Behind the plastic front of a warehouse robot, a panel carries the controls. y counts from the middle, z from the ground.

The front has a display opening centred at y 0, z 138, and one pocket on each side. The pockets open onto the panel from y 104 to 145 at z 74, widening to 191 at z 200. Bosses for 2.9 tapping screws stand at y ±89, z 90 and 186. The shell's opening around the panel is 330 wide at z 60, 430 at z 104 and 492 at z 208.

Fit a display (back 136 x 90, M3 threads 148 x 98 apart), an emergency stop, two push buttons and two service sockets, all with 22 mm necks. People strike the stop hard; two tray fingers end 1 behind the panel at y 95 to 103 and 157 to 173, z 164 to 170. 300 a year.

The panel only has to be flat and stiff and close both pockets, so it is one laser-cut sheet of S235, 3 thick, powder coated dark.

Its sides lean like the pockets: 296 wide at z 69 and 395 at z 205. It laps the pockets' edges all round and stays inside the shell's opening.

The emergency stop sits at y 128, z 181, between the two tray fingers. The nearest screws are in plastic bosses at y 89, so a hard blow would lever on them. Instead the sheet gives 1 mm and comes to rest on the fingers.

On the dark coat alone the stop's red head would lack the yellow ground that an emergency stop needs (ISO 13850). So a yellow film 64 x 48 with a 22.5 hole is stuck on the coated front, from y 106 to 170 and z 150 to 198, at least 2 inside the pocket's edges. The button clamps it, and the 35 wide head leaves yellow showing on both sides and below.

The two buttons share the other pocket, at z 176 and 138, and a service socket sits low in each pocket. All five holes are 22.5. The display's back passes a 138 x 92 cut-out, with 1 of play on each side. Its four screws and the four for the bosses go through 3.4 holes from behind, so none shows from the front.

The model, in FreeCAD:

```python
"""Control panel, drawn flat: x is the brief's y and y is its z. The front face lies on z = 0, and the thickness runs back from it."""

import math
import FreeCAD as App
import Part
from FreeCAD import Vector

SIDES = (-1, 1)
CLEAR = {3: 3.4, 4: 4.5, 5: 5.5, 6: 6.6, 8: 9, 10: 11}  # clearance holes


def grid(du, dv, centre=(0, 0)):
    return [(centre[0] + a * du / 2, centre[1] + b * dv / 2) for a in SIDES for b in SIDES]


def tan(angle):
    return math.tan(math.radians(angle))


LEAN = 20  # of the pockets' outer sides
BAY_FOOT_Y = 148
BAY_Z0 = 69
BAY_Z1 = 205
PANEL_T = 3
PANEL_SCREWS = grid(178, 96, (0, 138))
DISPLAY_Z = 138
DISPLAY_BACK = (136, 90)
DISPLAY_SCREWS = grid(148, 98, (0, DISPLAY_Z))
STOP_AT, BUTTONS, SOCKETS, BUTTON_HOLE = (128, 181), [(-142, 176), (-129, 138)], [(119, 100), (-119, 100)], 22.5  # a yellow film goes on the coated front, under the stop


def upright_edges(shape):
    """The edges that run through the thickness."""
    return [e for e in shape.Edges if e.BoundBox.ZLength > PANEL_T / 2]


def holes(d, places):
    """Cylinders for holes through the panel."""
    return [Part.makeCylinder(d / 2, PANEL_T + 2, Vector(u, v, -1)) for u, v in places]


top_y = BAY_FOOT_Y + (BAY_Z1 - BAY_Z0) * tan(LEAN)
corners = [
    Vector(-BAY_FOOT_Y, BAY_Z0, 0),
    Vector(BAY_FOOT_Y, BAY_Z0, 0),
    Vector(top_y, BAY_Z1, 0),
    Vector(-top_y, BAY_Z1, 0),
]
panel = Part.Face(Part.makePolygon(corners + corners[:1])).extrude(Vector(0, 0, PANEL_T))
panel = panel.makeFillet(14, [e for e in upright_edges(panel) if abs(e.CenterOfMass.y - BAY_Z0) < 0.01])
panel = panel.makeFillet(22, [e for e in upright_edges(panel) if abs(e.CenterOfMass.y - BAY_Z1) < 0.01])

window_w, window_h = DISPLAY_BACK[0] + 2, DISPLAY_BACK[1] + 2
window = Part.makeBox(window_w, window_h, PANEL_T + 2, Vector(-window_w / 2, DISPLAY_Z - window_h / 2, -1))
window = window.makeFillet(2, upright_edges(window))

panel = panel.cut(
    [window]
    + holes(BUTTON_HOLE, [STOP_AT, *BUTTONS, *SOCKETS])
    + holes(CLEAR[3], PANEL_SCREWS + DISPLAY_SCREWS)
)

result = panel
Part.show(result)
```
